Between a pump's control piston and the arm of its swinging plate, a loose link must carry up to 15.4 kN of compression, and never tension. Taking the centre of the piston's socket as datum, that socket has a radius of 6 mm and lies at the bottom of a 12.5 mm cup whose mouth is 29 mm away; the arm's socket, also of 6 mm radius, has its centre 53.9 mm away and opens in a 45° cone. The link leans up to 2.5° to the cup's axis and 12° to the arm's socket, rocking in oil at up to 90 °C whenever the flow changes; yearly need: 3,000.

A straight rod with a ball at each end pushes at any of these angles and needs no fastening. The balls have a radius of 5.97 mm, for 0.03 mm of play in their sockets, and their centres are 53.9 mm apart.

The cup limits the shank. At 2.5° the rod's axis is 1.3 mm off centre at the cup's mouth, so a 9.5 mm shank clears the wall by about 0.2 mm. The cup thus keeps the rod pointing at its far socket during assembly. The load gives 15,400 / 70.9 = 217 MPa in the shank. Buckling would take some 285 kN, so it plays no part.

Both balls rub under load and need a hard skin. I turn the rod from both ends in 31CrMoV9, nitride it, which hardly distorts it, and grind the balls. Each end is cut to a flat 3.2 mm across, which keeps it off the bottom of its socket.

The part in CadQuery (millimetres):

```python
"""Push rod."""

import math
import cadquery as cq

PLAY = 0.03
BOSS_LEAN = 20
CONTROL = cq.Location((0, -91, -158), (-BOSS_LEAN, 0, 0))  # mouth of the control bore, z pointing in
M30_STUD = 14
SWASH = 18
BALLS_Z = -76  # where the plane of the pistons' balls crosses the shaft, at full angle
SOCKET = cq.Location((0, -59, 14))
CONTROL_BALL = 15
ROD_R = 6


def on_ball(r, z):
    return math.sqrt(r * r - z * z), z


TILTED = cq.Location((0, 0, BALLS_Z), (SWASH, 0, 0))
CONTROL_PISTON = CONTROL * cq.Location((0, 0, M30_STUD))
ROD_FOOT = (CONTROL_PISTON * cq.Location((0, 0, CONTROL_BALL))).toTuple()[0]
ROD_HEAD = (TILTED * SOCKET).toTuple()[0]
ROD_L, ROD_SHANK = round(math.dist(ROD_HEAD, ROD_FOOT), 1), 4.75

ball, end = ROD_R - PLAY, ROD_R - 0.25
flat, neck = on_ball(ball, end)[0], on_ball(ball, ROD_SHANK)[0]

result = (
    cq.Workplane("XZ")
    .moveTo(0, ROD_L + end)
    .lineTo(flat, ROD_L + end)
    .threePointArc((ball, ROD_L), (ROD_SHANK, ROD_L - neck))
    .lineTo(ROD_SHANK, neck)
    .threePointArc((ball, 0), (flat, -end))
    .lineTo(0, -end)
    .close()
    .revolve(360, (0, 0, 0), (0, 1, 0))
)
```
